A roller chain joins a gearmotor to a conveyor's head shaft, and its guard needs a rear wall. Take the head shaft's axis as datum, x to the right, z up.

The motor's shaft, 22 in diameter, is at (−169, 285). It can be set from 3.5 left to 11.5 right of that. The head shaft moves 15 each way along x, together with its bearing: a round boss of 68, and two washers of 30 at x ±49.5, all of which pass through your wall. The guard's rim surrounds both shafts, with inside radii of 68.1 at the motor and 98.1 at the head shaft, joined by straight tangents. Two posts with M6 threads end at your wall, at (−89, 95) and (20, −78). It only has to keep fingers out and stand chips and oil. 30 a year.

Nothing loads this wall, so it is flat 1.9 mm DC01, laser cut and powder coated. A laser makes odd openings at no extra cost, and openings are most of the job.

The outline follows the rim with 1 mm of play, so the rim slides over it when the guard is taken off. For the bearing I cut a slot 100 by 70: the 68 boss plus its 30 of movement, with 1 mm all round. A second slot, 161 by 32, crosses it and gives the washers the same clearance. The motor's shaft gets a slot of 45 by 30, centred 4 to the right because its setting range lies mostly there.

Belt and chain can therefore be tensioned with the wall in place. Two 6.6 holes fix it to the posts.

Slots alone don't keep fingers out: with a shaft at one end of its range, up to 31 mm stands open beside the bearing's boss and washers, and up to 19 beside the motor's shaft. So three covers of the same sheet slide along x on the wall's chain side, on eight M5 x 15 studs pressed into the wall before it is coated, with caps on their threads. Lock nuts are run down until the covers just slide. All three go on before the sprockets. They are pieces of their own, and the program draws them beside the wall.

The bearing has two covers, one on the other. A single one would have to reach 95.5 from the bearing's axis on both sides; with the bearing 15 out, its end would stand at 110.5, and the rim is at 98.1. The outer cover, 163 by 110 with round ends, is cut out 1 mm clear of boss and washers, which push it along. The inner one, 178 by 110, gives them 7.5 more each way before it follows. Both stay within 97 of the datum. The motor's cover is 70 square, and its 28 hole passes the shaft with the key in; it is centred by hand when the chain has been tensioned.

The widest gap left is about 7.5, in the corners between boss and washers, and beside the motor's shaft it is 6 at most. A 12 mm test finger enters neither.

CAD program (CadQuery, mm):

```python
"""Chain guard back."""

import math
import cadquery as cq

SKIN = 1.9
CLEAR = {3: 3.4, 4: 4.5, 5: 5.5, 6: 6.6, 8: 9, 10: 11, 12: 13.5, 16: 17.5}  # ISO 273 medium
HEAD_SHAFT = (5124, 770)
TAKE_UP = 30
STAND_SLOT = 15
STAND_SLOT_X = 4  # the middle of the motor's setting range lies this far to the right of GEARMOTOR_AT
GEARMOTOR_AT = (4955, 1055)
GUARD_R = (70, 100)
FLANGE_BEARING_SCREW = 49.5
GUARD_SCREWS = [(5035, 865), (5144, 692)]
HEAVY_WASHER = (13, 30, 6)
BEARING_STUDS = (50, 90)  # spacing of the outer bearing cover's studs
MOTOR_STUDS = (36, 50)  # spacing of the motor cover's studs
CLINCH_HOLE = 5  # for self-clinching studs M5x15, whose threads point to the chain


def polar(r, angle):
    return r * math.cos(math.radians(angle)), r * math.sin(math.radians(angle))


def side_view(x=0, z=0):
    """Sketch axes x, z; drawn out toward -y."""
    return cq.Workplane("XZ", origin=(x, 0, z))


def two_wheels(radii):
    """The outline round a wheel on the gearmotor and one on the head shaft."""
    a, b = GEARMOTOR_AT, HEAD_SHAFT
    ra, rb = radii
    heading = math.degrees(math.atan2(b[1] - a[1], b[0] - a[0]))
    lean = math.degrees(math.acos((ra - rb) / math.dist(a, b)))

    def rim(centre, r, angle):
        dx, dz = polar(r, heading + angle)
        return centre[0] + dx, centre[1] + dz

    return (
        side_view()
        .moveTo(*rim(a, ra, -lean))
        .lineTo(*rim(b, rb, -lean))
        .threePointArc(rim(b, rb, 0), rim(b, rb, lean))
        .lineTo(*rim(a, ra, lean))
        .threePointArc(rim(a, ra, 180), rim(a, ra, -lean))
        .close()
    )


def make_chain_guard_back():
    """Lies inside the rim; its openings follow the bearing and the gearmotor as they are set.
    Drawn in the machine's coordinates: the head shaft's axis is at x 5124, z 770."""
    back = two_wheels([r - SKIN - 1 for r in GUARD_R]).extrude(-SKIN)
    screw_slot = HEAVY_WASHER[1] + 2
    bearing_openings = (
        side_view(*HEAD_SHAFT)
        .slot2D(TAKE_UP + 70, 70)
        .extrude(-SKIN)
        .pushPoints([(0, 0)])
        .slot2D(TAKE_UP + 2 * FLANGE_BEARING_SCREW + screw_slot, screw_slot)
        .extrude(-SKIN)
        .rarray(*BEARING_STUDS, 2, 2)
        .circle(CLINCH_HOLE / 2)
        .extrude(-SKIN)
    )
    motor_openings = (
        side_view(GEARMOTOR_AT[0] + STAND_SLOT_X, GEARMOTOR_AT[1])
        .slot2D(STAND_SLOT + 30, 30)
        .extrude(-SKIN)
        .rarray(*MOTOR_STUDS, 2, 2)
        .circle(CLINCH_HOLE / 2)
        .extrude(-SKIN)
    )
    screw_holes = side_view().pushPoints(GUARD_SCREWS).circle(CLEAR[6] / 2).extrude(-SKIN)
    return back.cut(bearing_openings).cut(motor_openings).cut(screw_holes)


result = make_chain_guard_back()
```
